Behind an opening in a robot's rear skin lie fuses, a charging socket and the battery switch. Cover it so that it opens by hand, without tools, and closes again many times. The opening is 140 x 42 mm with full round ends, its long side level. The skin is crowned to R900 along that length, and being a formed sheet it is anywhere from 3 to 4 mm thick there.

Fuse caps and the socket fill the room up to 17 mm above and below the opening's middle, and come within 7 mm of the skin's outer face; the panel behind them is 18 mm in. Indoors, no load but a pull of the finger. Fifty a year.

The skin's thickness varies, so a snap with a square hook would rattle or not close. I use four beads with a long 28° ramp behind the wall: they wedge on whatever thickness is there and let go at a pull.

The beads sit on arms 22 mm long and 2.4 mm thick, which lie along the opening's upper and lower edges, clear of the fuse caps. They reach 13 mm in, short of the panel. To pass the edge a bead springs in by 0.8 mm, a strain of 1.5 × 2.4 × 0.8 / 19.5² = 0.8 %, which PA12 stands repeatedly. Sintering makes arms, lugs and cover in one piece without tooling.

The cover is 1.5 mm thick, follows the R900 crown and laps the opening by 2 mm. Four lugs at the round ends centre it, and a 20 mm wide notch at one end takes a fingertip.

CAD program (CadQuery, mm):

```python
"""Hatch. Cover over the service panel and the battery's switch, held by four beads on sprung arms; x = 0 is the shell's outer face."""

import math
import cadquery as cq

END_R = 900
WALL = 3
HATCH_W = 140
HATCH_H = 42
NOTCH_D, NOTCH_Y = 20, 63  # for a fingertip, at the hatch's far end
SIDES = (-1, 1)


def tan(a):
    return math.tan(math.radians(a))


thick, lap, play = 1.5, 2, 0.3
root, arm, arm_t, arm_x, bead, bead_l = 18, 22, 2.4, (1, 13), 0.8, 5
edge, ramp = HATCH_H / 2 - play, 28
foot, crest = WALL - play / tan(ramp), WALL + bead / tan(ramp)

outline = cq.Workplane("YZ").slot2D(HATCH_W + 2 * lap, HATCH_H + 2 * lap).extrude(20, both=True)
hatch = (
    cq.Workplane("XY", origin=(END_R, 0, 0))
    .circle(END_R + thick)
    .circle(END_R)
    .extrude(HATCH_H, both=True)
    .intersect(outline)
)

tip = root / 2 + arm
for s in SIDES:
    arms = (
        cq.Workplane("XY", origin=(0, 0, s * (edge - arm_t / 2) - arm_t / 2))
        .polyline([
            (-0.5, -root / 2), (arm_x[0], -root / 2), (arm_x[0], -tip), (arm_x[1], -tip),
            (arm_x[1], tip), (arm_x[0], tip), (arm_x[0], root / 2), (-0.5, root / 2),
        ])
        .close()
        .extrude(arm_t)
        .edges("|Z")
        .fillet(0.5)
    )
    hatch = hatch.union(arms)
    for end in SIDES:  # a long ramp behind the wall holds on any thickness up to 4, and lets go at a pull
        high = play + bead
        catch = (
            cq.Workplane("XZ")
            .workplane(offset=end * (tip - bead_l / 2) - bead_l / 2)
            .polyline([
                (foot, s * edge), (crest, s * (edge + high)),
                (crest + 0.8, s * (edge + high)), (arm_x[1] - 1, s * edge),
            ])
            .close()
            .extrude(bead_l)
        )
        hatch = hatch.union(catch)

# locating lugs
lug = cq.Workplane("XY").box(5, 1.6, 5, centered=(False, False, True)).translate((0, edge - 0.3 - 1.6, 0))
for s in SIDES:
    for a in (-50, 50):
        hatch = hatch.union(
            lug.rotate((0, 0, 0), (1, 0, 0), 90 - 90 * s + a).translate((1, s * (HATCH_W - HATCH_H) / 2, 0))
        )

notch = (
    cq.Workplane("YZ")
    .center(NOTCH_Y + NOTCH_D / 2, 0)
    .slot2D(2 * NOTCH_D, NOTCH_D)
    .extrude(20, both=True)
)
result = hatch.cut(notch)
```
